Keep a loose, spring-loaded handwheel from sliding off the end of its shaft. Outward from the shaft's 26 mm shoulder there is a thread relief 5 mm long and then an M20 thread up to 32 mm, on which a nut with a 46 mm face clamps the piece; from behind, the wheel's bronze bush, 26 mm inside and 32 mm outside, bears on it, standing 1 mm proud of a 90 mm hub. The spring presses with 42 N, an operator may pull with 200 N, the shaft turns at 111 rpm while the wheel stands still, and the power house is damp; production is 20 a year.

This is a stop and a rubbing face in one: it turns with the shaft while the bush stands still against it. A plain turned disc of C45 does both, zinc-plated against the damp.

Its thickness of 6 mm covers the 5 mm thread relief, so the nut grips full thread from its first turn as it draws the disc tight on the shoulder.

The hole is 21 mm. It passes the M20 thread with 0.5 mm all round, and still leaves a ring about 2.5 mm wide on the 26 mm shoulder to clamp against. The outside is 82 mm, which covers the whole end of the bush and stays within the hub's 90 mm. The edges have 1 mm chamfers, since hands come near them.

The model, in CadQuery:

```python
"""Handwheel washer."""

import cadquery as cq

WHEEL_WASHER_T = 6
WHEEL_WASHER_D = 82
CHAMFER = 1

result = (
    cq.Workplane("XY")
    .circle(WHEEL_WASHER_D / 2)
    .extrude(WHEEL_WASHER_T)
    .faces("<Z or >Z")
    .edges()
    .chamfer(CHAMFER)
    .faces(">Z")
    .workplane()
    .hole(21)
)
```
